Each bearing unit in a conveyor drive needs a ring between its iron housing and the iron frame. There are four in a drive, so 1,200 a year.

From the frame's outer face inward: the seat is 95 mm across and 35 deep, and ends at a shoulder that narrows to about 86.5. Two of the four seats have a slot about 46 mm wide through the top. The bearing unit is 90 across and 28 wide, flush with the outer face.

The shaft ties two facing units together, so each must be stopped from moving inward. The radial load reaches 5,600 N and rises and falls with every turn, up to 240 a minute. No adhesive: the unit has to come out again by levering from behind. The surroundings are dry and dusty.

Iron on iron would fret under a load that rises and falls four times a second, so I use phenolic laminate, turned from tube. The load is 5,600 / (90 x 27) = 2.3 MPa, low for this material.

The outside is 95.05, so the ring is pressed in dry. Its 2.5 mm wall closes on the bearing unit and grips it without adhesive. The bore is 90.00, size for size, so the grip follows the turning tolerance and the push-out force should be measured on first parts.

The inner 7 mm narrows to 86. This lip lies between the frame's shoulder and the unit, and takes the inward push. It covers only the unit's rim, so a lever can still reach the back of the housing. Chamfers on the outside and at the bore's mouth lead both presses in.

CAD program (build123d, mm):

```python
"""Liner. Pressed in dry, the thin wall closes on the bearing unit, which can be levered out from behind. The shaft holds it and its twin against the lips.
z runs outward, from 0 at the frame's shoulder to 35 at its outer face."""

from build123d import *

CORED_D = 86
SEAT_D = 95
SEAT_L = 35
CHAMFER = 1
UNIT_D = 90
UNIT_W = 28
TIGHT = 0.05


def turned(*profile):
    """A solid of revolution from (diameter, z)."""
    with BuildPart() as part:
        with BuildSketch(Plane.XZ):
            Polygon(*[(d / 2, z) for d, z in profile], align=None)
        revolve(axis=Axis.Z)
    return part.part


d, step = SEAT_D + TIGHT, SEAT_L - UNIT_W

result = turned((CORED_D, 0), (d - CHAMFER, 0), (d, CHAMFER), (d, SEAT_L), (UNIT_D + CHAMFER, SEAT_L), (UNIT_D, SEAT_L - CHAMFER),
              (UNIT_D, step), (CORED_D, step))
```
